If its control fails, a robot's elbow can run past its range with 450 J. One replaceable part must take that up, while the moment on the aluminium elbow stays under about 1.3 kN m.

Heights count from the face of a boss on the elbow. The boss has a 32 mm bore, 50 deep, parallel to the elbow's axis and 132 from it. An M6 set screw comes in from the side, 15 below the face.

The lower arm is what gets hit. One degree past either end of the range, its flank stands 28.5 from the bore's axis. The flanks are flat from 20 to 74 above the face and lean slightly, so that the upper part touches first. The arm's round hub, 100 in radius about the elbow's axis, turns past the part.

Afterwards a fitter must get the part out by hand. Annual need is 300.

I let the part bend for good, because yielding steel takes up the energy at a nearly constant moment. S355 is soft enough, and the part is turned from bar.

The stem is 24 mm thick. Fully yielding at about 440 MPa it carries 24³ / 6 × 440 = 1.0 kN m, and 450 J then bend it by 450 / 1,000 = 0.45 rad, about 26°. The head, 57 mm across and 16 long, meets either flank at the right angle and clears the hub by 3.5 mm. It first touches near its top, 61 mm up, where the force is 1,000 / 0.061 = 16 kN. Once the stem has bent by about 2°, more than the flank leans, the head's lower edge bears instead, 47 mm up, and the force rises to 1,000 / 0.047 = 21 kN.

The shank is 31.92 mm thick, a slip fit over the full 50 mm. Even at the set screw's groove, 29 mm across, and at only 335 MPa, the least for S355 in the 60 mm bar that the head needs, it could carry 29³ / 6 × 335 = 1.4 kN m, so it stays straight and slides out. The groove is 10 mm wide. Radii of 2.5 mm at the stem's ends keep it from tearing there.

The model, in CadQuery:

```python
"""J3 stop pin."""

import cadquery as cq

# Heights count from the shoulder between shank and stem.
SHANK = 32
STEM = 24
LENGTH = 62
GROOVE = 15  # for a set screw, down the shank
HEAD = (57, 16)  # diameter and length

MILLED_SLIP = 0.08
STOP_HOLE = 50
STOP_COVE = 2.5
STOP_GROOVE = (1.5, 10)

shank, stem, top = (SHANK - MILLED_SLIP) / 2, STEM / 2, HEAD[0] / 2
head = LENGTH - HEAD[1]

# From the foot of the shank to the top.
pin = (
    cq.Workplane("XZ")
    .moveTo(0, -STOP_HOLE)
    .lineTo(shank - 1, -STOP_HOLE)
    .lineTo(shank, 1 - STOP_HOLE)
    .lineTo(shank, 0)
    .lineTo(stem + STOP_COVE, 0)
    .tangentArcPoint((-STOP_COVE, STOP_COVE))
    .lineTo(stem, head - STOP_COVE)
    .tangentArcPoint((STOP_COVE, STOP_COVE))
    .lineTo(top - 1, head)
    .lineTo(top, head + 1)
    .lineTo(top, LENGTH - 1)
    .lineTo(top - 1, LENGTH)
    .lineTo(0, LENGTH)
    .close()
    .revolve(360, (0, 0, 0), (0, 1, 0))
)

# Radius of the groove's floor, and its two ends.
floor = SHANK / 2 - STOP_GROOVE[0]
low, high = -GROOVE - STOP_GROOVE[1] / 2, STOP_GROOVE[1] / 2 - GROOVE

groove = (
    cq.Workplane("XZ")
    .moveTo(floor + 5, low)
    .lineTo(floor + STOP_COVE, low)
    .tangentArcPoint((-STOP_COVE, STOP_COVE))
    .lineTo(floor, high - STOP_COVE)
    .tangentArcPoint((STOP_COVE, STOP_COVE))
    .lineTo(floor + 5, high)
    .close()
    .revolve(360, (0, 0, 0), (0, 1, 0))
)

result = pin.cut(groove)
```
